- The lifting boom of a glass cart has two of these side by side. Datum: the boom's pivot axis, measured forward.
- At the rear it meets a bearing plate, 50 wide and 150 high, whose front face is at 46.5.
- A 20 mm tilt pin crosses it at 1,340, through a sleeve 30 across that is welded in between the side walls.
- Cross beams join it at 95, 375 and 875; the lifting cylinder pushes on the one at 375.
- Sideways there is room from 82.5 to 135 from the cart's middle, between the flanges of the tilt bracket's bushes and the mast's cheeks.
- Bending at the 375 beam: 0.87 kN m for each tube, own weight included. The tilt pin loads each tube with up to 4.3 kN.
- Every kilogram here hangs forward and works against the cart's balance.

Bending is greatest over the cylinder's beam, so depth matters more than width. I choose S235 box tube, 60 high and 50 wide, which fits the room sideways and matches the bearing plate's width. With a 3 mm wall its section modulus is about 10,200 mm³, so 0.87 kN m gives 85 MPa, a factor of 2.8 to yield, for only 4.8 kg a metre.

It is sawn to 1,323.5, from the bearing plate to 30 beyond the tilt pin, which leaves 20 of metal ahead of the hole. Even without the sleeve's help, the two 3 mm walls would carry the pin at 4,300 N / (20 x 6) = 36 MPa.

The 20 mm hole is reamed through both tubes in one pass once the boom is welded, because welding would pull separately finished holes out of line. The rear end is the place to watch under proof load, as the thin wall takes the bearing's force there.

The part in FreeCAD (millimetres):

```python
"""Boom tube, drawn about its own middle: y = 0 lies 708.25 ahead of the pivot axis, x = 0 lies 108 from the cart's middle."""

import FreeCAD as App
import Part
from FreeCAD import Vector

RIGHT = Vector(1, 0, 0)
TUBE_CORNER = 5  # for all walls
BOOM_L = 1340
BOOM_NOSE = 30
BLOCK_H = 36.5
END_PLATE_T = 10
BOOM_START = BLOCK_H + END_PLATE_T
TUBE_W = 60  # along z
TUBE_H = 50  # along x
TUBE_WALL = 3
TUBE_LENGTH = BOOM_L + BOOM_NOSE - BOOM_START
BOOM_MID = BOOM_START + TUBE_LENGTH / 2
BUSH_BORE = 20


def rounded_bar(w, h, length, corner):
    """A bar along y, centred on the origin, with its long edges rounded."""
    bar = Part.makeBox(h, length, w, Vector(-h / 2, -length / 2, -w / 2))
    long_edges = [e for e in bar.Edges if abs(e.BoundBox.YLength - length) < 0.01]
    return bar.makeFillet(corner, long_edges)


outside = rounded_bar(TUBE_W, TUBE_H, TUBE_LENGTH, TUBE_CORNER)
inside = rounded_bar(TUBE_W - 2 * TUBE_WALL, TUBE_H - 2 * TUBE_WALL, TUBE_LENGTH, TUBE_CORNER - TUBE_WALL)
tube = outside.cut(inside)

bore = Part.makeCylinder(BUSH_BORE / 2, TUBE_H, Vector(-TUBE_H / 2, BOOM_L - BOOM_MID, 0), RIGHT)

result = tube.cut(bore)
Part.show(result)
```
